Between the shoulders and the head of an animatronic figure we need a fixed spacer that carries the neck's universal joint.

It stands on a level 5 mm shelf. The joint's lower hub, 16 mm in diameter, begins 68 mm above the shelf's top face. A single M5 screw comes up through the shelf on the common axis and threads into the hub. Shelf and hub each have a hole for a 2.5 × 8 mm spring pin, 5.5 mm to the figure's left of the axis. Half of each pin's length belongs to this part, and the pins take the torque of the turning head.

Peak loads are 5 N·m of torque, 5 N·m of bending and 500 N along the axis, either way. A 4 mm cable passes behind, its centre about 17 mm from the axis. Fifty a year.

One central screw clamps shelf, post and hub together, so the post works in compression and needs no threads of its own. It is a 20 mm bar of 6061-T6, faced to 68 mm and drilled through at 5.5 mm from both ends, since the hole is long for its diameter.

Twenty millimetres gives the 16 mm hub a full seat, leaves wall round the pin holes, and still passes 5 mm clear of the cable. Bending is light: 5 N·m / 0.78 cm³ = 6 MPa.

Torque sets the pin holes. If clamping friction gave nothing, one pin would take 5 / 0.0055 = 909 N on 2.5 × 4 mm, which is 91 MPa of bearing pressure; the alloy yields at about 276. Both holes are 4.5 mm deep, so a pin can't bottom before the faces meet. They are drilled in a jig, in line with each other. The ends are chamfered 0.5 mm, and the post is anodised black.

The part in build123d (millimetres):

```python
"""Neck post. The origin lies on its axis, 45 below the shelf's top face; x points to the figure's left, z up."""

import math
from build123d import *

X, Y, Z = Vector(1, 0, 0), Vector(0, 1, 0), Vector(0, 0, 1)
ORIGIN = (0, 0, 0)
THREAD = {2: (0.4, 2.4, 4.4, 3.8, 1.5), 3: (0.5, 3.4, 6.8, 5.5, 2.5), 4: (0.7, 4.5, 9.1, 7, 3), 5: (0.8, 5.5, 11.3, 8.5, 4),
          6: (1.0, 6.6, 13.5, 10, 5), 8: (1.25, 9, 18, 13, 6), 10: (1.5, 11, 22.5, 16, 8)}
EDGE = 0.5
NECK_JOINT, NECK_PIN, NECK_PIN_R = dict(d=16, half=17, shank=0), (2.5, 8), 5.5
SHELF_Z = (40, 45)
NECK_Z = 130
NECK_POST_D = 20


def outline(points):
    """A face through corners (u, v), or (u, v, radius) where they are rounded."""
    corners, ends = [Vector(*p[:2]) for p in points], []
    for k, p in enumerate(points):
        here = corners[k]
        if len(p) == 2:
            ends.append((here, None, here))
            continue
        back, on = (corners[k - 1] - here).normalized(), (corners[(k + 1) % len(points)] - here).normalized()
        half = math.acos(back.dot(on)) / 2
        leg = p[2] / math.tan(half)
        ends.append((here + back * leg, here + (back + on).normalized() * (p[2] / math.sin(half) - p[2]), here + on * leg))
    edges = []
    for k, (start, middle, end) in enumerate(ends):
        if (ends[k - 1][2] - start).length > 1e-6:
            edges.append(Edge.make_line(ends[k - 1][2], start))
        if middle is not None:
            edges.append(Edge.make_three_point_arc(start, middle, end))
    return Face(Wire(edges))


def spot(at=ORIGIN, z=Z, x=None, side=1):
    """A place with its z and x directions; side = -1 gives the same place on her right."""
    flip = lambda v: Vector(side * Vector(v).X, Vector(v).Y, Vector(v).Z)
    x = x if x is not None else (Y if abs(Vector(z).normalized().X) > 0.7 else X)
    z = flip(z).normalized()
    return Location(Plane(flip(at), x_dir=flip(x) - z * flip(x).dot(z), z_dir=z))


def hole(points, way, d, depth, kind="drill", sink=0, blind=False):
    """kind: "drill", "tap" (d is the thread), "ream", "bore" or "seat" (bored to a flat floor); sink: diameter of a 90 degree countersink or lead-in."""
    way, tools = Vector(way).normalized(), []
    for at in map(Vector, points):
        section = [(0, 0), (max(sink, d) / 2, 0), *([(d / 2, (sink - d) / 2)] if sink else []), (d / 2, depth)]
        if blind:
            core, deep = (d - THREAD[d][0], depth + 3 * THREAD[d][0]) if kind == "tap" else (d, depth)
            section += [*([(core / 2, depth), (core / 2, deep)] if kind == "tap" else []), (0, deep + 0.3 * core)]
        else:
            section.append((0, depth))
        tools.append(Solid.revolve(Plane.XZ * outline(section), 360, Axis.Z).moved(spot(at, way)))
    add(tools, mode=Mode.SUBTRACT)


def tube(d, bore, low, high, edge=EDGE):
    """The section of a turned sleeve, with its ends chamfered."""
    return [(bore / 2, low), (d / 2 - edge, low), (d / 2, low + edge), (d / 2, high - edge), (d / 2 - edge, high), (bore / 2, high)]


def neck_pin_hole(at, way):
    hole([at], way, NECK_PIN[0], NECK_PIN[1] / 2 + 0.5, blind=True)


low, high = SHELF_Z[1], NECK_Z - NECK_JOINT["half"]
with BuildPart() as neck:
    revolve(Plane.XZ * outline(tube(NECK_POST_D, THREAD[5][1], low, high)), Axis.Z)
    neck_pin_hole((NECK_PIN_R, 0, low), Z)
    neck_pin_hole((NECK_PIN_R, 0, high), -Z)

result = neck.part
```
